Two of these throttle the oil in a prosthetic knee's damper, one for each direction, so 2,000 are needed a year. Each turns 90° in an aluminium block, from open to shut, and must meter finely near shut. Depths count from the block's face. The bore is 8.0 mm to 20 mm deep, then 7.8 mm to 26 mm. A 4.2 mm port with up to 250 bar crosses it 11 mm deep, and the return, at 4 to 8 bar, leaves 23.2 mm deep. A disc with a 3.1 mm hole and a stem seal closes the top 3.4 mm. Above the face a magnet of 3 mm bore sits from 1.2 to 3.7 mm, followed by a sleeve with a D-shaped bore, 3 mm round with its flat 1 mm off the axis. The motor's shaft begins at 6.5 mm and gives 10 mNm.

With only 10 mNm to turn it, the spool must not be pressed against its bore or its cover. It is turned from 420 stainless, hardened, and ground to 0.012 mm of play.

Oil enters by a 3 mm cross hole and leaves through the hollow tip. From just over 50° to just under 80° only a tapering notch beside the hole still passes oil, which gives the fine control.

A groove above the hole leads the port's pressure round to the far side. The hole sits 12 mm deep, 1 mm below the port's centre, so that the groove also meets the port. A second groove drains leakage into the tip, so the stem seal sees only the return pressure. On a 3 mm stem that pushes with 3 to 6 N, taken by a narrow 4.2 mm collar. The stem ends in a flat for the D-shaped sleeve.

The part in build123d (millimetres):

```python
"""Valve spool. Oil enters by the metering hole, from 51 to 77 degrees only by the tapering notch behind it, and leaves through the hollow tip.

The balance groove leads the port's pressure to the far side as well; the drain groove keeps it from the seal."""

import math
from build123d import *

RUN = 0.03
BLOCK = (48, 77)
SPOOL_D = 8
PORT_Z = 66
STEM_D, STEM_H, STEM_COLLAR, SPOOL_PLAY = 3, 6.3, (4.2, 0.3), 0.012
SPOOL_GLAND_H = 3.4
SPOOL = [(SPOOL_D - 1, -18), (SPOOL_D - SPOOL_PLAY, -17.5), *((d, -SPOOL_GLAND_H - STEM_COLLAR[1]) for d in (SPOOL_D - SPOOL_PLAY, STEM_COLLAR[0])),
         *((d, -SPOOL_GLAND_H) for d in (STEM_COLLAR[0], STEM_D - RUN)), (STEM_D - RUN, STEM_H - 0.3), (STEM_D - 0.6, STEM_H)]
DRAIN_GROOVE, BALANCE_GROOVE = (6.8, -5.8, -4.6), (6.6, -9.6, -8.4)
SPOOL_BORES = [(4, 7.5), (2, 13.6)]  # diameter and depth from the tip
CROSS_HOLES = [(3, PORT_Z - BLOCK[1] - 1), (1, sum(DRAIN_GROOVE[1:]) / 2)]  # diameter and z of the metering hole and of the drain
METERING_NOTCH = (0.8, 0.5, 18)  # width, depth, and degrees by which it trails the hole
DRIVE_FLAT = 1
RETAINER_FLOOR = 1
VALVE_MAGNET = (6, 2.5)
MAGNET_Z = RETAINER_FLOOR + 0.2
COUPLING_Z = MAGNET_Z + VALVE_MAGNET[1]


def half_section(outline):
    """The face between a turned outline and its axis."""
    points = [(0, outline[0][1])] * (outline[0][0] > 0) + list(outline) + [(0, outline[-1][1])] * (outline[-1][0] > 0)
    with BuildSketch(Plane.XZ) as sketch:
        with BuildLine():
            for a, b in zip(points, points[1:] + points[:1]):
                if len(b) > 2:
                    RadiusArc((a[0] / 2, a[1]), (b[0] / 2, b[1]), -b[2])
                else:
                    Line((a[0] / 2, a[1]), (b[0] / 2, b[1]))
        make_face()
    return sketch.sketch


def groove_section(root, low, high, open_to=60):
    """The section of a groove from its root diameter to the diameter at which it is open."""
    with BuildSketch(Plane.XZ) as sketch:
        with Locations(((root + open_to) / 4, (low + high) / 2)):
            Rectangle(abs(open_to - root) / 2, high - low)
    return sketch.sketch


def drilled(at, along, d, depth, thread=None, point=140):
    """What a drill takes out from a point on; thread: diameter and depth of the tapped mouth."""
    tip = d / 2 / math.tan(math.radians(point / 2)) if point < 180 else 0
    mouth = [(thread[0], 0), (thread[0], thread[1]), (d, thread[1])] if thread else [(d, 0)]
    with BuildPart() as tool:
        revolve(half_section([*mouth, (d, depth), (0, depth + tip)]), Axis.Z)
    return Plane(at, z_dir=along).location * tool.part


with BuildPart() as part:
    revolve(half_section(SPOOL), Axis.Z)
    for groove in (DRAIN_GROOVE, BALANCE_GROOVE):
        revolve(groove_section(*groove), Axis.Z, mode=Mode.SUBTRACT)
    for bore in SPOOL_BORES:
        add(drilled((0, 0, SPOOL[0][1]), (0, 0, 1), *bore), mode=Mode.SUBTRACT)
    for d, z in CROSS_HOLES:
        with Locations(Pos(0, 0, z) * Rot(90, 0, 0)):
            Hole(d / 2)
    with Locations((0, 0, CROSS_HOLES[0][1])), PolarLocations(SPOOL_D / 2, 2, 90 - METERING_NOTCH[2]):
        Box(2 * METERING_NOTCH[1], SPOOL_D, METERING_NOTCH[0], mode=Mode.SUBTRACT)
    with Locations((0, DRIVE_FLAT, COUPLING_Z)):
        Box(SPOOL_D, STEM_D, STEM_H, align=(Align.CENTER, Align.MIN, Align.MIN), mode=Mode.SUBTRACT)

result = part.part
```
